Refrigerant has to cross a finned cooling coil eight times. Four identical parts each take it across and back, with both open ends on the left.

- **Stack to pass:** fins and two end plates, 114.65 mm thick in all, with 6.0 mm holes. The two holes of a pair are 20 mm apart, centre to centre.
- **Fit:** the part must slide in from the right by hand, then hold fins and both end plates tightly, with metal contact for the heat.
- **Connections:** tubes of 5.0 mm outside diameter are brazed into the open ends with 6 mm of overlap. These tubes stop 1.7 mm short of the left end plate's outer face.
- **Room:** at most 30 mm beyond the right end plate.
- **Pressure:** R134a, design pressure 25 bar.
- **Quantity:** 12,000 a year.

A tube that slides through 6.0 mm holes cannot also grip them, so this one changes size after it is fitted. It is bent from 5.8 x 0.5 copper tube, which leaves 0.2 mm of play for threading. A 5.1 mm mandrel then expands the legs. At unchanged length, free legs would grow to √(5.1² + 5.8² - 4.8²) = 6.05 mm, so they press 0.05 mm into the 6.0 mm holes and grip. The model shows them at the holes' 6.0 mm, and so with a wall of 0.45 mm instead of 0.475 mm. Copper conducts well, stretches without cracking and brazes easily.

Expansion also opens the legs' bore to 5.1 mm. That takes the 5.0 mm connecting tubes with 0.1 mm for filler, so no separate sockets are needed.

The legs are 125 mm long: 7.7 mm outside the left plate for the joint, 114.65 mm in the stack, and 2.7 mm before the bend. The expanded length stops 1 mm short of the bend, which is still 1.7 mm past the right end plate, so that plate is gripped too. Hole spacing sets the bend radius at 10 mm.

At 25 bar the modelled wall of 0.45 mm, the thinner of the two, carries 2.5 x 5.1 / (2 x 0.45) = 14 MPa. Soft copper yields above 30 MPa.

The model, in FreeCAD:

```python
"""Hairpin. It is laced with 0.2 of play, then expanded into the fins and end plates."""

import FreeCAD as App
import Part
from FreeCAD import Vector

SIDES = (-1, 1)
LARGE = (6, 0.45)  # outside diameter, wall
HAIRPIN, HAIRPIN_LEG = (5.8, 0.5, 10), 125  # as bent; its legs are expanded to the large size
HAIRPIN_R = HAIRPIN[2]
EXPANDED_L = HAIRPIN_LEG - 1


def pipe(start, length, d, wall):
    """Straight tube along x."""
    along = Vector(1, 0, 0)
    outer = Part.makeCylinder(d / 2, length, start, along)
    return outer.cut(Part.makeCylinder(d / 2 - wall, length, start, along))


def quarter_bend(centre, r, d, wall):
    """Quarter of a tube ring, from +x to +y of its centre."""
    up = Vector(0, 0, 1)
    outer = Part.makeTorus(r, d / 2, centre, up, 0, 360, 90)
    return outer.cut(Part.makeTorus(r, d / 2 - wall, centre, up, 0, 360, 90))


d, wall = HAIRPIN[:2]
bend_centre = Vector(HAIRPIN_LEG, 0, 0)
bend = quarter_bend(bend_centre, HAIRPIN_R, d, wall)
parts = [bend.rotated(bend_centre, Vector(0, 0, 1), -90), bend]
for s in SIDES:
    y = s * HAIRPIN_R
    parts.append(pipe(Vector(EXPANDED_L, y, 0), HAIRPIN_LEG - EXPANDED_L, d, wall))
    parts.append(pipe(Vector(0, y, 0), EXPANDED_L, *LARGE))

hairpin = parts[0].multiFuse(parts[1:])

result = hairpin
Part.show(result)
```
